Upper layer of a servo case: it closes the gear chamber, carries the upper bearings and mounts the servo.

- Datum: the case's upper seam (this layer's underside), middle of the plan; outline 40.5 × 20.2, R1.5.
- Frame: four 4.5 holes on 49.5 × 10, seating face at z 3.7.
- Output at x 10.2: bearing 6 × 12 × 3 from z 11, 370 N at worst; O-ring 6 × 1 above it; 6 mm shaft. The arm sits from z 16.5 up.
- Bushes at x −1.05 and −10.05: 3.52 diameter, 1.8 long, flanges against z 11; up to 350 N. Shafts reach z 13.1.
- Gears below z 10.7: 17.5 diameter at the output, 14.8 and 14.4 at the bushes.
- Stop lug on the output: flat flanks 2.7 off the axis, 4.4 to 7 out, top at z 10.7. Stop it at ±105° against 3.5 N·m.
- Deck rim: 38.46 × 18.16, R1.63, 0.8 high.
- Four M2 screws at (±17.6, ±7.45), tips at z 6.2.
- Label 18.4 × 14.4.
- 20,000 yearly; grit.

Three bearing seats must stay true to each other and to the deck's register, so I mill this from 6061-T6 bar in two set-ups and cut all the seats from the same side. A die casting would need the same boring afterwards, and casting alloys anodise poorly. The finish is black, with two chamfers cut bright afterwards.

The roof is 3 mm thick where it holds the bearing and 2.7 along a 5.8 spine for the bushes. Beside it, pockets leave 0.9 under the label, to save mass. A 13.2 boss covers the bearing and houses the O-ring.

Two shoulders stand into the chamber with their faces 2.7 from the output axis, so the lug lands flat. At 3.5 N·m that is about 190 MPa, below yield. The ears are 2.4 thick and blend into the body with R0.4. Their holes open to the ends through 3.4 slots. The M2 threads start above the deck's rim and engage over 5.4 mm.

The part in CadQuery (millimetres):

```python
"""Top case. Its origin is the brief's datum; sizes that end in _Z are heights above the servo's floor, which lies 26 below."""

import math
import cadquery as cq

LENGTH, WIDTH, CORNER_R = 40.5, 20.2, 1.5
UPPER_SEAM_Z = 26
TOP_Z = 40
TOP_CHAMFER = 0.7
LEAD_IN = 0.3
WALL = 1
ROOM_L, ROOM_W = LENGTH - 2 * WALL, WIDTH - 2 * WALL
SCREW_X = 17.6
SCREW_Y = 7.45
SCREW_THREAD_Z = 33
SCREW_DRILL_Z = 34.2
REGISTER_R = ROOM_W / 2 - SCREW_Y
CORNERS = [(i * SCREW_X, j * SCREW_Y) for i in (1, -1) for j in (1, -1)]
EAR_SPAN, EAR_R, EAR_TIP_R, EAR_UNDER_Z, EAR_TOP_Z = 56, 2.8, 0.5, 29.7, 32.1
MOUNT_L, MOUNT_W, MOUNT_D, MOUNT_SLOT = 49.5, 10, 4.5, 3.4
BLEND_R = 0.4
OUTPUT_X = 10.2
BOSS_D, BOSS_Z, BOSS_CHAMFER, DISH_D, DISH_Z, SHAFT_HOLE = 13.2, 42.4, 0.5, 10.2, 41.8, 6.4
NOTCH_W, NOTCH_DEPTH, NOTCHES = 0.8, 0.55, 4
LABEL_X = -8.1
LABEL_L = 18.4
LABEL_W = 14.4
LABEL_R = 1.5
RECESS_MARGIN, RECESS_DEPTH = 0.3, 0.3
STAGE_3 = (0.4, 9, 36)
STAGE_4 = (0.5, 11, 34)
BUSH_D = 3.5


def centres(stage):
    return stage[0] * (stage[1] + stage[2]) / 2


CENTRE_X = OUTPUT_X - centres(STAGE_4)
REAR_X = CENTRE_X - centres(STAGE_3)
RIM_H = 0.8
RIM_Z = UPPER_SEAM_Z + RIM_H
CEILING_Z, ROOF_Z, BUSH_SEAT_Z = 37, 38.8, 39.3
CHAMBER_W, CHAMBER_CUT, CHAMBER_R, SPINE_W, LIGHTEN_END_X = 18, 5.6, 3, 5.8, 1.5
STOP_FACE = 2.7
SHOULDER_Z, SHOULDER_Y, SHOULDER_TIP_X, SHOULDER_FOOT_X, SHOULDER_R = 34.1, 5.9, 5.6, 3.5, 2.05
UPPER_BEARING = (6, 12, 3)
BEARING_PRESS = 0.01
GLAND_D = 7.6
GLAND_H = 1.3
RING_RELIEF_D = 10.6
RING_RELIEF = 0.1
GLAND_Z = CEILING_Z + UPPER_BEARING[2]


def level(z, base=0):
    """The plane at height z, in a piece whose origin lies at height base."""
    return cq.Workplane("XY", origin=(0, 0, z - base))


def polar(radius, radians):
    return radius * math.cos(radians), radius * math.sin(radians)


def near(body, x, y):
    """The upright edges of a body that lie at (x, y) and at its mirror images."""
    return body.edges("|Z").filter(
        lambda e: math.hypot(abs(e.Center().x) - abs(x), abs(e.Center().y) - abs(y)) < 0.01
    )


def rounded_block(length, width, radius, height):
    return cq.Workplane("XY").rect(length, width).extrude(height).edges("|Z").fillet(radius)


def ear_block(height):
    block = (
        rounded_block(EAR_SPAN, WIDTH, EAR_R, height)
        .rarray(MOUNT_L, MOUNT_W, 2, 2)
        .circle(MOUNT_D / 2)
        .cutBlind(height)
        .rarray(EAR_SPAN, MOUNT_W, 2, 2)
        .rect(EAR_SPAN - MOUNT_L, MOUNT_SLOT)
        .cutBlind(height)
    )
    return near(block, EAR_SPAN / 2, (MOUNT_W + MOUNT_SLOT) / 2).fillet(EAR_TIP_R)


def chamber(height, stops=False):
    """The gear chamber: round about the output gear, with clipped corners at the motor's end; stops: less the two shoulders that the stop lug meets."""
    end, side, face = -ROOM_L / 2, CHAMBER_W / 2, OUTPUT_X - STOP_FACE
    shoulder = [(face, side), (face, SHOULDER_Y), (SHOULDER_TIP_X, SHOULDER_Y), (SHOULDER_FOOT_X, side)]
    half = [(OUTPUT_X, side), *shoulder * stops, (end + CHAMBER_CUT, side), (end, side - CHAMBER_CUT)]
    body = (
        cq.Workplane("XY")
        .polyline(half + [(x, -y) for x, y in reversed(half)])
        .threePointArc((OUTPUT_X + side, 0), (OUTPUT_X, side))
        .close()
        .extrude(height)
        .edges("|Z")
        .filter(lambda e: e.Center().x < SHOULDER_FOOT_X + 0.01)
        .fillet(CHAMBER_R)
    )
    if stops:
        body = near(body, face, side).fillet(SHOULDER_R)
    return body


def lightening(height):
    """The pocket in the roof, round the spine that carries the two pin bushes."""
    beyond = cq.Workplane("XY", origin=(LIGHTEN_END_X, 0, 0)).box(LENGTH, WIDTH, height, centered=(False, True, False))
    spine = (
        cq.Workplane("XY", origin=((REAR_X + OUTPUT_X) / 2, 0, 0))
        .slot2D(OUTPUT_X - REAR_X + SPINE_W, SPINE_W)
        .extrude(height)
    )
    return chamber(height).cut(beyond).cut(spine).edges("|Z").edges(">X").fillet(CHAMBER_R)


base = UPPER_SEAM_Z

# a plate round the body, blended into it, then cut to the ears' outline
ear_top = EAR_TOP_Z - base
ears = (
    level(EAR_UNDER_Z, base)
    .rect(2 * EAR_SPAN, 2 * WIDTH)
    .extrude(EAR_TOP_Z - EAR_UNDER_Z)
    .union(rounded_block(LENGTH, WIDTH, CORNER_R, 2 * BLEND_R).translate((0, 0, ear_top)))
    .edges(
        cq.selectors.BoxSelector(
            (-LENGTH / 2 - 1, -WIDTH / 2 - 1, ear_top - 0.1),
            (LENGTH / 2 + 1, WIDTH / 2 + 1, ear_top + 0.1),
        )
    )
    .fillet(BLEND_R)
    .intersect(ear_block(TOP_Z - base))
)

top = (
    rounded_block(LENGTH, WIDTH, CORNER_R, TOP_Z - base)
    .faces(">Z")
    .edges()
    .chamfer(TOP_CHAMFER)
    .union(level(TOP_Z, base).center(OUTPUT_X, 0).circle(BOSS_D / 2).extrude(BOSS_Z - TOP_Z))
    .edges(cq.selectors.RadiusNthSelector(-1))
    .edges("<Z")
    .fillet(BLEND_R)
    .edges(">Z")
    .chamfer(BOSS_CHAMFER)
    .union(ears)
    .cut(level(DISH_Z, base).center(OUTPUT_X, 0).circle(DISH_D / 2).extrude(BOSS_Z - DISH_Z))
)
for k in range(NOTCHES):
    plane = cq.Plane(
        origin=(OUTPUT_X, 0, BOSS_Z - base),
        xDir=(0, 0, 1),
        normal=(*polar(1, k * math.tau / NOTCHES), 0),
    )
    top = top.cut(cq.Workplane(plane).slot2D(2 * NOTCH_DEPTH, NOTCH_W).extrude(BOSS_D))
recess = rounded_block(
    LABEL_L + 2 * RECESS_MARGIN, LABEL_W + 2 * RECESS_MARGIN, LABEL_R + RECESS_MARGIN, RECESS_DEPTH
)
top = top.cut(recess.translate((LABEL_X, 0, TOP_Z - base - RECESS_DEPTH)))

# the inside
top = (
    top.cut(rounded_block(ROOM_L, ROOM_W, REGISTER_R, RIM_H))
    .cut(chamber(SHOULDER_Z - base))
    .cut(chamber(CEILING_Z - base, stops=True))
    .cut(lightening(ROOF_Z - base))
)
for d, z in (
    (UPPER_BEARING[1] - BEARING_PRESS, GLAND_Z),
    (RING_RELIEF_D, GLAND_Z + RING_RELIEF),
    (GLAND_D, GLAND_Z + GLAND_H),
    (SHAFT_HOLE, BOSS_Z),
):
    top = top.cut(cq.Workplane("XY").center(OUTPUT_X, 0).circle(d / 2).extrude(z - base))
top = top.cut(
    cq.Workplane("XY").pushPoints([(CENTRE_X, 0), (REAR_X, 0)]).circle(BUSH_D / 2).extrude(BUSH_SEAT_Z - base)
)
for x, d in ((OUTPUT_X, UPPER_BEARING[1] - BEARING_PRESS), (CENTRE_X, BUSH_D), (REAR_X, BUSH_D)):
    top = top.cut(
        cq.Workplane(obj=cq.Solid.makeCone(d / 2 + LEAD_IN, d / 2, LEAD_IN, pnt=cq.Vector(x, 0, CEILING_Z - base)))
    )
# M2
screws = level(RIM_Z, base).pushPoints(CORNERS)
top = top.cut(screws.circle(1).extrude(SCREW_THREAD_Z - RIM_Z))
screws = level(RIM_Z, base).pushPoints(CORNERS)
top = top.cut(screws.circle(0.8).extrude(SCREW_DRILL_Z - RIM_Z))

result = top
```
